- Brings wash water up to a ring of spray nozzles on a mast, and helps to hold that ring.
- Datum: the ring's centre, on the mast's axis. The mast is 114.3 mm across.
- The ring is 32 mm stainless tube on a 270 mm centreline radius, entered from its inner side.
- A stainless foot plate lies 427 to 435 mm below the ring's plane; the feed passes through it.
- Below the plate, a G ½ swivel hose coupling screws on from underneath.
- Two spokes carry the ring's other sides.
- Flow up to 65 L/min in short washes, at up to 2.2 bar.
- Outdoors, always damp; 3 a year.

The hose thread suggests half-inch pipe, and pipe is stiff enough to act as the ring's third support. I use 304, 21.3 × 2.6 mm, which welds to the ring and the foot plate. The 16.1 mm bore runs at 5.3 m/s with 65 L/min. That is fast, but the pipe is short and works only during washes.

It rises 88 mm from the mast's axis, which leaves 20 mm to the mast for welding round it. One bend of 66 mm radius, about three diameters, turns it level toward the ring. Its end goes 8 mm past the ring's inner face, so the whole rim lies within the drilled hole.

The lower end stands 30 mm below the foot plate. The G ½ thread takes 18 mm of that, and 12 mm of plain pipe keep it away from the weld.

CAD program (FreeCAD, mm):

```python
"""Spray feed."""

import FreeCAD as App
import Part
from FreeCAD import Vector

G_HALF = 20.955
PIPE_THREAD = 16
SPRAY_R = 270
SPRAY_D = 32
SPRAY_H = 2225
ARM_SINK = 6
FEED_D, FEED_WALL, FEED_X, FEED_BEND, FEED_LOW_H = 21.3, 2.6, 88, 66, 1760
FEED_LINE = [
    Vector(FEED_X, 0, FEED_LOW_H - SPRAY_H),
    Vector(FEED_X, 0, 0),
    Vector(SPRAY_R - SPRAY_D / 2 + ARM_SINK + 2, 0, 0),
]


def round_tube(diameter, wall, length):
    """Tube or, without a wall, bar along z from 0."""
    tube = Part.makeCylinder(diameter / 2, length)
    if wall:
        tube = tube.cut(Part.makeCylinder(diameter / 2 - wall, length))
    return tube


def bent_bar(line, radius, diameter):
    """Round bar that rises along z and bends over to +x."""
    start, corner, end = line
    centre = corner + Vector(radius, 0, -radius)
    rise = Vector(0, 0, centre.z - start.z)
    y_axis = Vector(0, 1, 0)

    disc = Part.Face(Part.Wire(Part.Circle(start, Vector(0, 0, 1), diameter / 2).toShape()))
    upright = disc.extrude(rise)
    disc = disc.translated(rise)
    bend = disc.revolve(centre, y_axis, 90)
    disc = disc.rotated(centre, y_axis, 90)
    arm = disc.extrude(Vector(end.x - centre.x, 0, 0))
    return upright.fuse([bend, arm]).removeSplitter()


def bent_tube(line, radius, diameter, wall):
    tube = bent_bar(line, radius, diameter)
    if wall:
        tube = tube.cut(bent_bar(line, radius, diameter - 2 * wall))
    return tube


line = FEED_LINE
radius = FEED_BEND
diameter = FEED_D
wall = FEED_WALL
major = G_HALF

tube = bent_tube(line, radius, diameter, wall)
tube = tube.cut(round_tube(major + 4, 2, PIPE_THREAD + 2).translated(line[0]))

result = tube.removeSplitter()
Part.show(result)
```
